Design the turning core of a key lock. z runs back from the front of its 14 mm bore, which ends at z 17.6.

- Key: blade 7.6 × 2.5 mm and 20.3 mm long, shoulders stopping at z −2. Each face has a 0.6 mm rebate from 1.5 mm off centre to one edge, on opposite edges for the two faces.
- Four wafers, 1 × 5.4 × 13.7 mm, slide along the blade's width at z 3.25, 6, 8.75 and 11.5. Each has an ear out to 4.5 mm beside the axis, pushed by a 1.8 mm spring that is 5.4 mm long when fitted.
- Rotor to be driven: starts at z 20, socket 8.2 mm with flats 5.2 mm apart, measured along the blade's width, and 6.5 mm deep.
- Key torque 2 N·m; the core must also stay put when the key is pushed or pulled. Free room: 20 mm diameter ahead of the bore, 22 mm at z 17.6–18.7.

100,000 a year, greased, some dust.

Slots, spring wells and keyway would be slow to machine, so the plug is die cast in zinc to final size and chrome plated. A slide forms the keyway, which tapers from 7.9 to 7.7 mm wide so that the slide draws out.

The body is 13.85 mm for the 14 mm bore. Wafer slots are 5.6 × 1.2 mm at their narrowest, 3.4 mm off the axis, where the die halves meet and the springs sit. The 2 mm wells alternate between the two sides. All on one side, at 2.75 mm pitch, they would leave walls of only 0.75 mm.

A 19 mm head takes the push. A groove behind the bore holds a 13 × 1 circlip against the pull, with 0.3 mm of end play.

The spigot is 8 mm with flats 5 mm apart. Treated as a 6.2 × 5 mm bar, it sees about 59 MPa at 2 N·m. A shallow funnel in the face guides the key.

The model, in CadQuery:

```python
"""Plug."""

import math

import cadquery as cq

DRAFT, PLAY, EDGE = 1, 0.2, 0.4  # usual draft, running clearance and corner radius of castings and mouldings
BORE_D = 14
BARREL_END = 17.6
KEY_T = 2.5
BLADE_W = 7.6
REBATE_W = 2.5
REBATE_DEPTH = 0.6
REBATE_Y = 2.75
CODE = (0, 2, 1, 2)
FIRST_CUT = 5.25
CUT_PITCH = 2.75
EITHER_WAY_UP = [0, 180]
PLUG_D, PLUG_END, HEAD_D, HEAD_T, HEAD_EDGE, END_PLAY = BORE_D - 0.15, 20, 19, 2, 1.2, 0.3
TAIL_D, GROOVE_D, GROOVE_W, CLIP_T = 13, 12.4, 1.1, 1  # for a circlip DIN 471 13 x 1
SPIGOT_D, SPIGOT_FLATS, SPIGOT_END = 8, 5, 26.2
KEYWAY_END, SLOT_DRAFT, FUNNEL_D, FUNNEL_DEPTH = 18.4, 0.6, 7, 0.8
KEYWAY_PLAYS = [(-HEAD_T, 0.15, 0.3), (KEYWAY_END, 0.04, 0.08)]  # z, and the blade's play there at each edge and at each face
SLIT_W, SLIT_END, GUIDE_T = 1.5, 16.4, 1.2
WAFER_T = 1
WAFER_W = 5.4
WELL_D, WELL_X, WELL_Y = 2, -3.4, 3.9
WAFER_Z = [FIRST_CUT + i * CUT_PITCH - HEAD_T for i in range(len(CODE))]
WAFER_PLACES = [cq.Location((0, 0, z), (EITHER_WAY_UP[i % 2], 0, 0)) for i, z in enumerate(WAFER_Z)]


def keyway():
    """The blade's section with its two wards, from the plug's face to beyond the key's tip."""
    sections = []
    for z, edge, face in KEYWAY_PLAYS:
        x, y, ward = BLADE_W / 2 + edge, KEY_T / 2 + face, REBATE_Y - REBATE_W / 2 + face
        half = [(x, y), (-ward, y), (-ward, y - REBATE_DEPTH), (-x, y - REBATE_DEPTH)]
        corners = half + [(-u, -v) for u, v in half]
        sections.append(cq.Wire.makePolygon([cq.Vector(u, v, z) for u, v in corners], close=True))
    return cq.Workplane(obj=cq.Solid.makeLoft(sections, True))


def drafted_slot(width, height, length):
    """A slot along x from WELL_X, widening on all sides towards its far end."""
    growth = 2 * abs(length) * math.tan(math.radians(SLOT_DRAFT))
    return (
        cq.Workplane("YZ", origin=(WELL_X, 0, 0))
        .rect(width, height)
        .workplane(offset=length)
        .rect(width + growth, height + growth)
        .loft(ruled=True)
    )


def wafer_slot(side):
    """The slot on one side of the spring's seat; side 1 has the well for spring and ear."""
    width, height = WAFER_W + PLAY, WAFER_T + PLAY
    length = side * BORE_D / 2 - WELL_X
    if side < 0:
        return drafted_slot(width, height, length)
    well = (
        cq.Workplane("YZ", origin=(WELL_X, WELL_Y, 0))
        .circle(WELL_D / 2)
        .extrude(length, taper=-SLOT_DRAFT)
    )
    return (
        drafted_slot(width / 2 + WELL_Y, height, length)
        .translate((0, (WELL_Y - width / 2) / 2, 0))
        .union(well)
    )


body, groove, tail, clip_end, lean = PLUG_D / 2, GROOVE_D / 2, TAIL_D / 2, BARREL_END + CLIP_T, 0.05
plug = (
    cq.Workplane("XZ")
    .polyline([
        (0, FUNNEL_DEPTH - HEAD_T), (FUNNEL_D / 2, -HEAD_T), (HEAD_D / 2, -HEAD_T), (HEAD_D / 2, -END_PLAY - lean),
        (body, -END_PLAY), (body, clip_end - GROOVE_W - lean), (groove, clip_end - GROOVE_W), (groove, clip_end), (tail, clip_end),
        (tail, PLUG_END - 2 * lean), (0, PLUG_END + 2 * lean)])
    .close()
    .revolve(360, (0, 0, 0), (0, 1, 0))
    .faces("<Z").edges(cq.selectors.RadiusNthSelector(-1)).fillet(HEAD_EDGE)
    .edges("%CIRCLE").edges(">Z").fillet(EDGE)
)

# spigot: drives the rotor
spigot = (
    cq.Workplane("XY", origin=(0, 0, PLUG_END - PLAY))
    .placeSketch(cq.Sketch().circle(SPIGOT_D / 2).rect(SPIGOT_FLATS, 2 * SPIGOT_D, mode="i"))
    .extrude(SPIGOT_END - PLUG_END + PLAY, taper=DRAFT)
    .faces(">Z").edges().chamfer(EDGE)
)
plug = plug.union(spigot).cut(keyway())

for slot in (wafer_slot(1), wafer_slot(-1)):
    for place in WAFER_PLACES:
        plug = plug.cut(cq.Workplane(obj=slot.val().moved(place)))

# the key's tip is guided by its edges, but takes no torque
slit_length = BORE_D / 2 - WELL_X
for y in (-(GUIDE_T + SLIT_W) / 2, (GUIDE_T + SLIT_W) / 2):
    for length in (slit_length, -slit_length):
        slit = drafted_slot(SLIT_W, SLIT_END - WAFER_Z[-1], length)
        plug = plug.cut(slit.translate((0, y, (SLIT_END + WAFER_Z[-1]) / 2)))

result = plug
```
